Along each side wall of a furnace's sheet-metal base, something must carry the feet and the removable floor. The side walls end in a bare edge; the front and rear walls have lips, 1.5 mm thick, turned inward at the bottom.

Measure from the wall's inside face, at its bottom edge and mid-length:

- The front and rear lips end 256.5 mm either way, and reach 36 mm in from the base's outside. The side walls are 1.5 mm thick.
- The floor lies flat against the underside of the lips. Its screws come up 26.5 mm in from the wall, at −190, 0 and 190 mm.
- Each foot's upright wall, 1.5 mm thick, presses upward 3.5 to 5 mm in from the side wall, over the last 50 mm at each end.

The furnace may weigh 80 kg, and on an uneven bench it can stand on two feet: 80 × 9.81 / 2 = 392 N on one. We need 7,200 a year.

A folded angle does both jobs: one leg lies against the wall for spot welds, the other makes a ledge level with the lips. It is 1.5 mm DC01 steel, laser-cut and folded, then powder-coated with the welded base.

The ledge is 34.5 mm wide. With the 1.5 mm wall, that matches the 36 mm lips, so the floor meets an even frame all round. The length is 512 mm, which leaves 0.5 mm to the lip at each end.

The foot presses close to the wall, so the lever is short. From the middle of the upright leg to the middle of the foot's wall is 3.5 mm. If 50 mm of ledge takes the whole load, the stress is 392 × 3.5 / (50 × 1.5² / 6) = 73 MPa, which this steel carries.

Three 3.2 mm holes take 4.2 mm tapping screws. They sit 8 mm from the ledge's free edge.

The part in CadQuery (millimetres):

```python
"""Base angle. Carries the feet and the bottom plate along a side wall

Drawn upside down: in the furnace the leg points up. The origin is the brief's datum, x runs along the wall and y into the base.
"""

import cadquery as cq

WIDTH = 490
DEPTH = 510
APRON = 75
SHEET = 1.5
RELIEF = 0.5
FLANGE = 36
LIP = 20
BASE_D = DEPTH + APRON
PILOT = 3.2
BOTTOM_SCREWS = [(217, y) for y in (-190, 0, 190)]


def holes(places, d, reach=4 * SHEET):
    """Holes through the wall at each place."""
    return cq.Workplane("XY").pushPoints(places).circle(d / 2).extrude(reach, both=True)


def angle(flange, leg, length, t=SHEET):
    """A folded angle along x, with its flange toward +y and its leg down; origin in the middle of its outer edge.

    The inside radius is one thickness.
    """
    return (
        cq.Workplane("YZ")
        .moveTo(0, -leg)
        .lineTo(0, -2 * t)
        .tangentArcPoint((2 * t, 0), relative=False)
        .lineTo(flange, 0)
        .lineTo(flange, -t)
        .lineTo(2 * t, -t)
        .tangentArcPoint((t, -2 * t), relative=False)
        .lineTo(t, -leg)
        .close()
        .extrude(length / 2, both=True)
    )


strip = angle(FLANGE - SHEET, LIP, BASE_D - 2 * (FLANGE + RELIEF))
strip = strip.cut(holes([(y, WIDTH / 2 - SHEET - x) for x, y in BOTTOM_SCREWS], PILOT))

result = strip
```
